A sliding strip that shows which of three syringe sizes a dispenser's counter is set for. Datum: the instrument's axis, and the uppermost detent notch.

- Three positions, 5.5 mm apart, starting at the top; they must click and hold by themselves.
- Frame rails on both sides: faces 13.3 mm apart, with V-notches 14.66 mm apart at their bottoms, at 0, −5.5 and −11 mm.
- Thumb slider: two hooks, 3.9 mm across and 3.6 mm high, enter 10 mm above the datum and catch behind the strip, 8.15 mm in front of the axis.
- Label opening in the handle: about 10.5 × 4.8 mm, centred at 26.6 mm.
- Counter window: its fixed tongues, 0.4 to 3.4 mm to one side of the axis, stand from 38.5 to 60.5 mm. The digits behind must stay visible.
- Room: between frame shelves of 8.3 mm radius and a handle wall narrowing upward from 10.5 to 9.8 mm radius. More than 3.25 mm to either side of the axis, the shelves are cut back to 5.4 mm in front of it.
- Moved by thumb; 10,000 a year.

The strip lives in a curved gap, so it is an arc in section: 8.5 mm inside radius, with an outside that follows the handle's wall at 0.15 mm. It is 13 mm wide and 79 mm long.

It clicks without extra parts. Slits free two arms, 2.2 mm wide, whose noses sit in the notches. Between notches each nose springs in about 0.65 mm, 13 mm from its root: 1.5 × 2.2 × 0.65/13² = 1.3% strain. Acetal bears that repeatedly and slides well. The core carries the hollow side, and all openings face the direction of draw.

The cut-out over the counter is 5.4 mm wide and 34.5 mm long. The tongues need 22 mm and the travel 11 mm, so it clears them in every position. A 4 × 3.8 mm hole takes the slider's hooks.

One limit remains. In the lowest position the cut-out enters the upper half of the label opening, so the third label must fit below or beside it. The labels still have to be printed.

CAD program (CadQuery, mm):

```python
"""Range indicator. Z is the instrument's axis, with the uppermost detent notch at Z = 213; the front is toward -X."""

from math import radians, tan
import cadquery as cq

DRAFT = 0.55
PLAY = 0.2
ROOM_Z = 190
ROOM_R = 10.7
SELECTOR_Z = 223
SELECTOR_HOOKS = (4, 3.6)
LOWER = (250.5, 253.5)
SHELF_R = 8.3
INDICATOR_X, INDICATOR_HALF, INDICATOR_SPAN = -5.6, 6.5, (208.8, 288)
DETENT_Z, DETENT_ROOT, DETENT_W, NOTCH_Y, DETENT_PRELOAD = 213, 226, 2.2, 7.33, 0.07


def turned(*points):
    """A solid of revolution about Z from (radius, height) corners."""
    return cq.Workplane("XZ").polyline(points).close().revolve(360, (0, 0, 0), (0, 1, 0))


def block(x, y, z):
    """A box between limits; a single y stands for both sides."""
    y = y if isinstance(y, tuple) else (-y, y)
    return cq.Workplane(origin=(x[0], y[0], z[0])).box(x[1] - x[0], y[1] - y[0], z[1] - z[0], centered=False)


def both(solid):
    """A feature and its twin on the other side."""
    return solid.mirror("XZ", union=True)


def whole(half):
    """An outline from the corners on one side of its first axis."""
    return half + [(u, -v) for u, v in half[::-1]]


def lining(inner, gap):
    """The room between a radius and the handle's front wall."""
    low, high = INDICATOR_SPAN
    return turned((inner, low), *[(ROOM_R - gap - (z - ROOM_Z) * tan(radians(DRAFT)), z) for z in INDICATOR_SPAN], (inner, high))


low, high = INDICATOR_SPAN
tip, slit = NOTCH_Y + DETENT_PRELOAD, INDICATOR_HALF - DETENT_W

nose = (
    cq.Workplane("YZ", origin=(INDICATOR_X - 2, 0, DETENT_Z))
    .polyline(whole([(tip - 1, -1), (tip - 0.1, -0.1)]))
    .close()
    .extrude(2, both=True)
)

result = (
    block((-12, INDICATOR_X), INDICATOR_HALF, INDICATOR_SPAN)
    # two detent arms
    .cut(both(block((-12, 0), (slit - 1, slit), (low, DETENT_ROOT))))
    .cut(both(block((-12, 0), (slit, 8), (low, DETENT_Z - 1.2))))
    .union(both(nose))  # and their noses
    .cut(block((-12, 0), (-0.8, 4.6), (LOWER[0], high - 3)))  # shows the dials and passes the window's tongues
    .cut(cq.Workplane(origin=(0, 0, SELECTOR_Z)).box(24, SELECTOR_HOOKS[0], SELECTOR_HOOKS[1] + PLAY))
    .intersect(lining(SHELF_R + PLAY, 0.15))
)
```
